A small brushed motor drives a crown gear at right angles in a battery toy. Design the pinion on its shaft. Datum: the motor's front face, measured along the shaft.

- Shaft: 2 mm, knurled, ending at 9.5 mm. The motor's nose is 6 mm across and 1.6 mm long.
- Crown gear: 32 teeth, module 0.5. Its axis crosses the shaft's direction at 13.5 mm. Its teeth lie between 4.7 and 5.8 mm, and their flanks will be shaped to suit your pinion.
- The crown gear's face lies 2.75 mm from the shaft's axis, and its teeth stand 1.05 mm above that.
- The crown gear's hub has a radius of 2.2 mm about its axis.
- Ratio: 4 to 1.
- Motor: 8,600 rpm free, 1.5 mN m stalled.
- Fitted with a hand press, without a gauge.
- It should run quietly. 100,000 a year.

A ratio of 4 to 1 against 32 teeth means 8 teeth. At module 0.5 that is a pitch diameter of 4 mm round a 2 mm shaft, so the wall under the teeth is the problem. A profile shift of 0.4 raises the root radius from 1.375 to 1.575 mm and leaves 0.6 mm of wall over the bore. It also reduces the undercut. The tips are shortened to a radius of 2.58 mm, which keeps their land and clears the crown gear's face.

The tooth force is only 1.5 mN m / 2 mm = 0.75 N. Injection-moulded acetal carries that and runs quietly at 8,600 rpm.

The crown gear uses about 1 mm of the teeth, but the pinion is 7.5 mm long, from 3 to 10.5 mm, to grip 6.2 mm of shaft beyond a lead-in of 0.3 mm. The bore of 1.95 mm presses on the knurl. At 9.5 mm it steps down to 1 mm. The shaft's end stops there, so the press needs no gauge, and air escapes through the small hole. The free end stays 0.8 mm clear of the crown gear's hub.

The part in build123d (millimetres):

```python
"""Motor pinion."""

import math
from build123d import *

MODULE, PRESSURE_ANGLE, THINNING = 0.5, 20, 0.06
MOTOR_TEETH = 8
MOTOR_SHIFT = 0.4
MOTOR_SHAFT = (2, 9.5)
MOTOR_PINION = (3, 10.5)
CUT = Mode.SUBTRACT


def polar(radius, degrees):
    return radius * math.cos(math.radians(degrees)), radius * math.sin(math.radians(degrees))


def outline(corners):
    """A face through corners (u, v) or (u, v, radius)."""
    face = Face(Wire.make_polygon([c[:2] for c in corners]))
    face = face if face.normal_at().Z > 0 else Face(Wire.make_polygon([c[:2] for c in corners[::-1]]))
    for u, v, radius in (c for c in corners if len(c) > 2):
        face = face.fillet_2d(radius, [face.vertices().sort_by_distance((u, v, 0))[0]])
    return face


def spun(plane, *steps):
    """A round shape about the plane's normal, through steps (height, diameter)."""
    with BuildPart() as p:
        with BuildSketch(Plane.YZ):
            add(outline([(0, steps[0][0]), *((d / 2, h) for h, d in steps), (0, steps[-1][0])]))
        revolve(axis=Axis.Z)
    return plane * p.solid()


def rod(at, *steps):
    """A round shape along x at (y, z), through steps (x, diameter)."""
    return spun(Plane((0, *at), x_dir=(0, 1, 0), z_dir=(1, 0, 0)), *steps)


def half_tooth(teeth, shift, radius):
    """Half the angle that an involute tooth fills at a radius, in radians."""
    base, angle = MODULE * teeth / 2 * math.cos(math.radians(PRESSURE_ANGLE)), math.radians(PRESSURE_ANGLE)
    roll = math.acos(min(base / radius, 1))
    return (math.pi / 2 + 2 * shift * math.tan(angle) - THINNING / MODULE) / teeth + math.tan(angle) - angle - math.tan(roll) + roll


def toothed(teeth, start, end, shift=0):
    """Involute teeth; a shifted pinion's tips are shortened to keep their land."""
    pitch = MODULE * teeth / 2
    root, tip = pitch - MODULE * (1.25 - shift), pitch + MODULE * (1 + shift - shift * 0.6)
    foot = max(pitch * polar(1, PRESSURE_ANGLE)[0], root)
    foot = root if foot - root < 0.2 else foot
    edges = []
    for k in range(teeth):
        def at(radius, side, k=k):
            return (start, *polar(radius, 360 * k / teeth + side * math.degrees(half_tooth(teeth, shift, radius))))
        edges += [Edge.make_three_point_arc(at(foot, side), at((foot + tip) / 2, side), at(tip, side)) for side in (-1, 1)]
        edges += [Edge.make_line(at(root, side), at(foot, side)) for side in (-1, 1) if foot > root]
        edges += [Edge.make_line(at(tip, -1), at(tip, 1)), Edge.make_line(at(root, 1), at(root, -1, k + 1))]
    return Solid.extrude(Face(Wire(edges)), (end - start, 0, 0))


AXIS = (0, 0)

with BuildPart() as p:
    add(toothed(MOTOR_TEETH, *MOTOR_PINION, MOTOR_SHIFT))
    add(rod(AXIS, (MOTOR_PINION[0], MOTOR_SHAFT[0] + 0.2), (MOTOR_PINION[0] + 0.3, MOTOR_SHAFT[0] - 0.05),
            (MOTOR_SHAFT[1], MOTOR_SHAFT[0] - 0.05), (MOTOR_SHAFT[1], 1), (MOTOR_PINION[1], 1)), mode=CUT)  # the shaft's end stops on the step

result = p.part
```
